Requirements for one sheet of a servo motor's rotor core, which carries permanent magnets on its outside:

- The core is 60 mm long and slides onto a 34 mm shaft with one straight key, 10 mm wide, whose top stands 20 mm from the axis. The key's straight flanks are 46 mm long.
- Ten magnets lie round each half of the core's length. Each is 20 mm wide and flat underneath, 4 mm thick in the middle, and its outer face lies on a radius of 39.5 mm.
- To cancel cogging, the second half's magnets must stand 3° round from the first half's.
- The magnets need a positive location sideways while they are bonded.
- Peak torque is 42 N m and top speed 4,000 rpm.
- 6,000 motors a year use 720,000 sheets.

Two different sheets would give the 3° step, but they need two dies and could be mixed up. One sheet does both jobs here. Its magnet seats are turned 1.5° off the keyway's line of symmetry, and the second half of the stack goes on face down, which turns them 1.5° the other way.

The sheets are electrical steel M400-50A, 0.5 mm thick, stamped in a progressive die. Ten flats at 35.5 mm from the axis put the 4 mm magnets' outer faces on 39.5 mm. Each flat is 20.2 mm wide, between shoulders about 0.9 mm high that locate the magnet while its glue sets.

The bore is 34.04 mm and the keyway 10.05 mm wide, so the sheets slide on; retaining compound fills the play. Even without it the key suffices: 42 N m at 17 mm is 2.5 kN, or about 18 MPa on flanks 46 mm long and 3 mm high.

CAD program (FreeCAD, mm):

```python
"""Rotor lamination."""

import FreeCAD as App
import Part
from FreeCAD import Vector

sheet_t = 0.5
poles = 10
skew = 3
magnet_w = 20
magnet_seat_r = 35.5
core_r, magnet_play = 37.8, 0.2
core_seat_d, core_play = 34, 0.04
core_key, core_key_depth = (56, 10, 8), 5  # DIN 6885 A
row_turns = [skew / 2, -skew / 2]  # the sheets of the second row go on the key face down
core_keyway_w, core_keyway_r = core_key[1] + 0.05, core_seat_d / 2 - core_key_depth + core_key[2] + 0.3

# It fits inside the stator's bore, but has a die and a strip of its own, since the press gives one piece a stroke
part = Part.makeCylinder(core_r, sheet_t)

seat_w = magnet_w + magnet_play
seat = Part.makeBox(5, seat_w, sheet_t, Vector(magnet_seat_r, -seat_w / 2, 0))
for i in range(poles):
    part = part.cut(seat.rotated(Vector(0, 0, 0), Vector(0, 0, 1), row_turns[0] + i * 360 / poles))

part = part.cut(Part.makeCylinder((core_seat_d + core_play) / 2, sheet_t))
part = part.cut(Part.makeBox(core_keyway_w, core_keyway_r, sheet_t, Vector(-core_keyway_w / 2, 0, 0)))

result = part.removeSplitter()
Part.show(result)
```
